On an X-ray C-arm, half a housing covers the fixed side of the detector's lift, and its twin meets it at the mid-plane. Taking the front face and lower edge of the lift's upright mounting plate as datum, it is held at two M5 post ends 125 mm off the mid-plane, 7.5 mm behind the face and 56 and 351 mm up; it encloses that plate, 200 mm wide and 464 mm high, and a 204 mm wide bracket behind it. A 175 mm wide hood passes out through its front, from a flange on the plate's face that is 3 mm thick and 204 mm wide and ends 472 mm up; a moving cover travels 19 mm ahead of the face, and the 190 mm wide C enters from behind, its end running from 178 mm back and 241 mm up to 217 mm back and 328 mm up; staff wipe it with disinfectant, and 300 are made a year.

The shell carries nothing but knocks, has to be smooth to wipe, and is too large for an injection tool at 300 a year. It is vacuum-formed in ABS with a 3 mm wall, then routed and drilled.

Overall it is about 246 mm from front to back, 494 mm high and 128 mm deep. The main walls have 3° of draft and a 40 mm rounded edge, which lets the sheet stretch evenly and leaves nothing to catch a sleeve.

A raised lip along the front, 128 mm from the mid-plane, closes the front with a steeper wall and gives both screws a flat land.

The lip's face ends 16 mm ahead of the plate, 3 mm short of the moving cover. The mouth leaves 1 mm beside the hood. Over the upper outer corner of the hood's flange the lip's top slopes down from 477 to 474.3 mm inside and leaves 2.3 mm; a top 2 mm lower would leave only 0.3 mm, less than a formed shell holds. Outside, the lip's top is 480 mm up at the mid-plane, and the twin's designer is asked for the same height, so that the two meet flush. At the back a second raised band surrounds the notch for the C, which has 3 mm of room at its flank.

CAD program (CadQuery, mm):

```python
"""Near lift shell, on the -y side of the mid-plane y = 0.

The origin is the centre that the C turns about: the mounting plate's front face lies at x = -198 and looks to +x, and its lower edge lies at z = 604.
"""

from math import cos

import cadquery as cq


def oblong(u0, u1, v0, v1, r=0):
    return [(u0, v0, r), (u1, v0, r), (u1, v1, r), (u0, v1, r)]


CLEARANCE = 5.5  # M5, ISO 273
WALL, DRAFT, SEAM = 3, 1.5, 0.5  # formed covers; SEAM is half the gap between two shells
C_HALF = 95
LIFT_TOP = 1080
LIFT_BOTTOM = 592
LIFT_FRONT = -182
LIFT_SIDE = [(-120, LIFT_TOP, 48), (-330, LIFT_TOP, 130), (-420, 960, 200), (-420, 770, 300), (-290, LIFT_BOTTOM, 100), (-120, LIFT_BOTTOM, 48)]
LIFT_LIP, LIFT_COLLAR = oblong(-220, LIFT_FRONT, LIFT_BOTTOM - 2, LIFT_TOP + 4, 12), oblong(-428, -385, 778, 988, 12)  # the lip's drafted top clears the corners of the hood's flange
LIFT_NOTCH, LIFT_NOTCH_HALF = oblong(-439, -400, 815, 942, 11), C_HALF + 3
LIFT_HALF, LIFT_EDGE, LIFT_LIP_HALF, LIFT_COLLAR_HALF, LIFT_DRAFT = 125, 40, 128, 118, 3
RAIL_PLATE_X = -198
RAIL_PLATE_T = 15
RAIL_PLATE_Z = (604, 1068)
HOOD_HALF = 87.5
LIFT_MOUTH, LIFT_MOUTH_HALF = oblong(RAIL_PLATE_X + WALL, -165, RAIL_PLATE_Z[0] - 4, 1100, 11), HOOD_HALF + 1  # in the lift shells' front wall
LIFT_SHELL_SCREWS = [(RAIL_PLATE_X - RAIL_PLATE_T / 2, z) for z in (660, 955)]


def outline(corners, inset=0):
    """A polygon with rounded corners (x, z, radius), counterclockwise, made smaller all round by inset."""
    points = [cq.Vector(u, v) for u, v, _ in corners]
    up = cq.Vector(0, 0, 1)
    profile = cq.Workplane("XZ")
    for k, point in enumerate(points):
        before = (point - points[k - 1]).normalized()
        after = (points[(k + 1) % len(points)] - point).normalized()
        inward = (after - before).normalized()
        radius = corners[k][2]
        centre = point + inward * (radius / cos(before.getAngle(after) / 2))
        r = radius - inset
        start = centre + before.cross(up) * r
        middle = centre - inward * r
        end = centre + after.cross(up) * r
        profile = profile.lineTo(start.x, start.y) if k else profile.moveTo(start.x, start.y)
        profile = profile.threePointArc((middle.x, middle.y), (end.x, end.y))
    return profile.close()


def tub(corners, depth, edge, inset=0, draft=DRAFT):
    """A drafted body on an outline, with its top edge rounded. With an inset it is the room inside."""
    return (
        outline(corners, inset)
        .extrude(depth - inset, taper=draft)
        .faces("<Y")
        .edges()
        .fillet(edge - inset)
    )


def lift_shell_body(inset):
    front = cq.Workplane("YZ", origin=(RAIL_PLATE_X, 0, 0)).rect(4000, 4000).extrude(1000)
    return (
        tub(LIFT_SIDE, LIFT_HALF, LIFT_EDGE, inset, draft=LIFT_DRAFT)
        .cut(front)
        .union(tub(LIFT_LIP, LIFT_LIP_HALF, 6, inset))
        .union(tub(LIFT_COLLAR, LIFT_COLLAR_HALF, 6, inset))
    )


# The wall between the cover's outer body and its room, trimmed at the seam
shell = (
    lift_shell_body(0)
    .cut(lift_shell_body(WALL))
    .cut(cq.Workplane("XY").box(4000, 2 * SEAM, 4000))
)

shell = shell.cut(outline(LIFT_MOUTH).extrude(LIFT_MOUTH_HALF, both=True))
shell = shell.cut(outline(LIFT_NOTCH).extrude(LIFT_NOTCH_HALF, both=True))

# Clearance holes
holes = (
    cq.Workplane("XZ")
    .workplane(offset=LIFT_LIP_HALF - WALL - 1)
    .pushPoints(LIFT_SHELL_SCREWS)
    .circle(CLEARANCE / 2)
    .extrude(WALL + 2)
)

result = shell.cut(holes)
```
